- Moving plate of a holding brake: springs press it on a friction disc, a magnet pulls it back 0.2 mm.
- Magnet's pole face: inner pole 19 to 42 mm diameter, outer pole 58 to 78.
- Six springs of 49 N push on a 33 mm circle.
- Friction ring on the other side: 46 to 58 mm.
- Three fixed round posts, 6.35 mm, on a 68 mm circle at 20, 140 and 260 degrees, guide it and take its torque of 2.7 N m. Play on them: under 0.2 degrees in all.
- A circlip, 23.6 mm over its lugs, spins in the middle.
- Lead ducts stand outside radius 29.9 mm, from 66 to 119 degrees.
- Room for up to 5.5 mm of thickness, in an 81 mm bore.
- Yearly need: 10,000.

This plate closes the magnet's circuit, so it is mild steel. It is flat, so outline and bore are cut in a single stroke, then it is ground on both faces: the gap is only 0.2 mm and bent edges would use it up.

At 78 mm it reaches the rim of the outer pole. The thickness is 4.5 mm, which gives the flux π x 42 x 4.5 = 594 mm² on its way outward from the inner pole. The bore of 26 clears the circlip by 1.2 all round and still leaves 1 mm of steel inside the springs.

Three slots, open at the rim, ride on the posts. At 6.45 wide they leave 0.05 a side, or 0.17 degrees in all. Each post takes only 2.7 / 0.034 / 3 = 26 N. Open slots can't bind on the posts' spacing.

A relief to radius 29 over 60 degrees lets the ducts pass.

The part in FreeCAD (millimetres):

```python
"""Armature."""

import math
import FreeCAD as App
import Part
from FreeCAD import Vector

BRAKE_D = 78
BRAKE_CIRCLE = 68
BRAKE_SCREW_ANGLES = (20, 140, 260)
RELIEF_R = 29
RELIEF_MIDDLE = 92.5
RELIEF_ANGLE = 60
ARMATURE_T = 4.5
ARMATURE_BORE = 26
SPACER_SLOT = 6.45

Z = Vector(0, 0, 1)


def upright_edges(shape):
    return [e for e in shape.Edges if e.BoundBox.ZLength > ARMATURE_T / 2]


def sector(inner, outer, angle, middle, corner):
    """A ring sector with round corners."""
    ring = Part.makeCylinder(outer, ARMATURE_T, Vector(), Z, angle)
    ring = ring.cut(Part.makeCylinder(inner, ARMATURE_T))
    ring = ring.makeFillet(corner, upright_edges(ring))
    return ring.rotated(Vector(), Z, middle - angle / 2)


def spacer_slot(angle):
    """A radial slot, open at the plate's rim."""
    middle = BRAKE_CIRCLE / 2 + 4
    start, end = middle - 5, middle + 5
    r = SPACER_SLOT / 2
    arc = Part.Arc(Vector(start, r, 0), Vector(start - r, 0, 0), Vector(start, -r, 0))
    sides = Part.makePolygon([Vector(start, -r, 0), Vector(end, -r, 0), Vector(end, r, 0), Vector(start, r, 0)])
    profile = Part.Face(Part.Wire([arc.toShape()] + sides.Edges))
    return profile.extrude(Vector(0, 0, ARMATURE_T)).rotated(Vector(), Z, angle)


def brake_disc():
    """The plate's outside, with the relief through which the lead ducts run."""
    # The cylinder's seam lies in the relief, so the rim stays whole
    disc = Part.makeCylinder(BRAKE_D / 2, ARMATURE_T).rotated(Vector(), Z, RELIEF_MIDDLE)
    disc = disc.cut(sector(RELIEF_R, BRAKE_D, RELIEF_ANGLE, RELIEF_MIDDLE, 2.5))
    for angle in BRAKE_SCREW_ANGLES:
        disc = disc.cut(spacer_slot(angle))
    rim = [e for e in upright_edges(disc)
           if math.hypot(e.CenterOfMass.x, e.CenterOfMass.y) > BRAKE_D / 2 - 0.01]
    return disc.makeFillet(1.4, rim)


armature = brake_disc().cut(Part.makeCylinder(ARMATURE_BORE / 2, ARMATURE_T))

result = armature
Part.show(result)
```
